In a four-pole contactor this part ties the magnet to the contacts and slides 8 mm down to close. Datum: middle of the deck's underside, its stop when open; x crosses the poles, z is up.

- Deck 6 mm thick, with openings of 22.5 x 12.5 mm at x = ±14 and ±42. End guides at x = ±57.5 stand 12.4 mm apart.
- Armature: 24 mm thick, back at z = -4, two 4 mm pins at x = ±18, z = -10.
- Each pole: an iron U, 18 x 12 x 7.5 mm, floor at z = 16; a bridge with a 16 mm wide keeper, entering sideways; a spring from z = 23 to 35. Fault load 21 + 73 = 94 N upward.
- Roof from z = 39 to 42, with 5.8 x 8.8 mm openings at x = ±14. Show the position at the left one; at the right, move a tongue at z = 50.5 to 53.5 both ways.
- Locked out, either end meets a finger beyond x = 54: 310 N, estimated.
- 4,000 yearly.

One moulding in flame-retardant, glass-filled nylon insulates the four poles from each other and moves them together. It is moulded over the irons, which need no fixing.

A bar 117 mm long, 12 wide and 4 high joins four towers of 22 x 12 mm, which slide in the deck with about 0.25 mm of play each side. Windows 16.6 mm wide admit the keepers. A saddle with 2.8 mm cheeks straddles the armature and takes its pins.

The left stem stands 8 mm out of the roof when open and flush when closed. The right one has a 3.6 mm notch for the tongue.

The bar is weakest beside the saddle, where its section modulus is 32 mm³. Lock-out sets the saddle's length. Beside a saddle of only 54 mm the bar would bear 310 x 29 / 32 = 281 MPa, about twice this nylon's tensile strength, and break. The saddle is therefore 100 mm long: its ends stand 4 mm clear of the finger and 6 mm from the middle of its load, and the bar bears 310 x 6 / 32 = 58 MPa.

At its pin holes the saddle's own section modulus is about 195 mm³. Lock-out bends it there with 310 x 38 / 195 = 60 MPa, and an outer pole in a fault with 94 x 24 / 195 = 12 MPa, which is comfortable. Lock-out has to be tested before the bar's size is released.

The part in CadQuery (millimetres):

```python
"""Carrier, in its open position. The deck's underside lies at z = 84 here, not at z = 0."""

import cadquery as cq

FINE_DRAFT = 0.5
NOTCH_R = 0.8
DECK_Z = 84
DECK_TOP = 90
COVER_TOP = 126
POLE_PITCH = 28
POLE_XS = [(k - 1.5) * POLE_PITCH for k in range(4)]
CONTACT_GAP, OVERTRAVEL = 6, 2
STROKE = CONTACT_GAP + OVERTRAVEL
CORE_L, CORE_STACK, CORE_Z, CORE_WINDOW, ARMATURE_WINDOW = 72, 24, 6, 16, 26  # tongue and legs of EI core 72
YOKE = CORE_L / 6
POLE_FACE = CORE_Z + YOKE + CORE_WINDOW
ARMATURE_Z = POLE_FACE + STROKE
ARMATURE_TOP = ARMATURE_Z + ARMATURE_WINDOW + YOKE
ARMATURE_PIN_X, ARMATURE_PIN_D, ARMATURE_PIN_L = 18, 4, 30
TIP_T = 2
BRIDGE_Z = DECK_TOP + 2 * TIP_T + CONTACT_GAP
BRIDGE_T = 4.76
BRIDGE_WAIST = 8
IRON_W, IRON_FLOOR, IRON_LEG = 18, 3, 4.5
KEEPER_W = 16
KEEPER_T = 2.28
TOWER_W, TOWER_L, TOWER_T, SPRING_L = 22, 12, 3, 12
SPRING_Z = BRIDGE_Z + BRIDGE_T + KEEPER_T
TOWER_TOP = SPRING_Z + SPRING_L + TOWER_T
CARRIER_L, STEM_W, STEM_L, PLAY = 117, 5, 8, 0.25
SADDLE_W, SADDLE_H, SADDLE_GAP = 100, 11, CORE_STACK + 0.4  # long enough to spare the bar when it is locked out
AUX_X = POLE_XS[2]
PLUNGER_Z, CATCH_X, CATCH_T, CATCH_PLAY = 8.5, 0.9, 3, 0.3  # the plunger's tongue lies in a notch of the carrier's stem
STEM_TOP = PLUNGER_Z + 2 * CATCH_T
SIDES = (-1, 1)


def band(w, z0, z1, xs=(0,), r=0.8, y=0):
    """Rounded rectangles in the XZ plane at y, to be extruded towards -y."""
    profile = cq.Sketch().rect(w, z1 - z0).vertices().fillet(r)
    places = [cq.Location(cq.Vector(x, (z0 + z1) / 2, 0)) for x in xs]
    return cq.Workplane("XZ", origin=(0, y, 0)).placeSketch(*[profile.moved(place) for place in places])


def drafted(profile, amount):
    """An extrusion that narrows away from its sketch, and its mirror image across y = 0."""
    return profile.extrude(amount, taper=FINE_DRAFT).mirror("XZ", union=True)


half, ceiling, window, notch = TOWER_L / 2, TOWER_TOP - TOWER_T, KEEPER_W + 0.6, COVER_TOP + PLUNGER_Z

carrier = drafted(band(CARRIER_L, ARMATURE_TOP, DECK_Z, r=0.8), half)  # either end works the interlock
carrier = carrier.union(drafted(band(TOWER_W, DECK_Z - 2, TOWER_TOP, POLE_XS, r=1.5), half))

# The sharp inside corners where the towers stand on the bar
carrier = carrier.edges().filter(
    lambda e: abs(e.Center().z - DECK_Z) < 0.2
    and any(abs(abs(e.Center().x - x) - TOWER_W / 2) < 0.2 for x in POLE_XS)
).fillet(NOTCH_R)

carrier = carrier.union(drafted(band(SADDLE_W, ARMATURE_TOP - SADDLE_H, DECK_Z, r=1.5), ARMATURE_PIN_L / 2))
for x, top in ((POLE_XS[1], STROKE), (AUX_X, STEM_TOP)):  # position flag, auxiliary drive
    carrier = carrier.union(drafted(band(STEM_W, TOWER_TOP - 2, COVER_TOP + top, [x], r=0.8), STEM_L / 2))

# The sharp inside corners all round the feet of the stems
carrier = carrier.edges().filter(
    lambda e: abs(e.Center().z - TOWER_TOP) < 0.2
    and abs(e.Center().y) < STEM_L / 2 + 0.1
    and any(abs(e.Center().x - x) < STEM_W / 2 + 0.1 for x in POLE_XS[1:3])
).fillet(NOTCH_R)

carrier = carrier.cut(
    cq.Workplane("XY", origin=(0, 0, ARMATURE_TOP - SADDLE_H))
    .rect(SADDLE_W + 6, SADDLE_GAP)
    .extrude(SADDLE_H, taper=FINE_DRAFT)
)

# a bridge goes in through the window, and its waist drops into the iron
for opening in (
    band(window, BRIDGE_Z - 1, ceiling + 0.05, POLE_XS, 1, half),
    band(window, DECK_Z + 0.1, BRIDGE_Z - IRON_FLOOR - TOWER_T, POLE_XS, 1.5, half),  # its slides pass over the saddle
    band(STEM_W, notch - CATCH_PLAY, notch + CATCH_T + CATCH_PLAY, [AUX_X + CATCH_X - 2 * PLAY + STEM_W / 2], 0.4, half),
):
    carrier = carrier.cut(drafted(opening, half))

# Bridge irons, with the bridges lying on BRIDGE_Z
waists = (
    cq.Workplane("XY", origin=(0, 0, BRIDGE_Z))
    .rarray(POLE_PITCH, 1, 4, 1)
    .box(BRIDGE_WAIST + 2 * PLAY, TOWER_L, IRON_LEG, centered=(True, True, False))
)
irons = band(IRON_W, BRIDGE_Z - IRON_FLOOR, BRIDGE_Z + IRON_LEG, POLE_XS, 0.4, half).extrude(TOWER_L).cut(waists)
carrier = carrier.cut(irons)

# Cored holes with a lead-in, for the armature pins
pin_hole = ARMATURE_PIN_D + 0.2
carrier = (
    carrier.copyWorkplane(cq.Workplane("ZX", origin=(0, ARMATURE_PIN_L / 2, 0)))
    .pushPoints([(ARMATURE_TOP - YOKE / 2, s * ARMATURE_PIN_X) for s in SIDES])
    .cskHole(pin_hole, 1.3 * pin_hole, 60)
)

carrier = carrier.union(band(5, ceiling - 1.2, ceiling + 1, POLE_XS, 0.6, 2).extrude(4))  # nibs in the springs

result = carrier
```
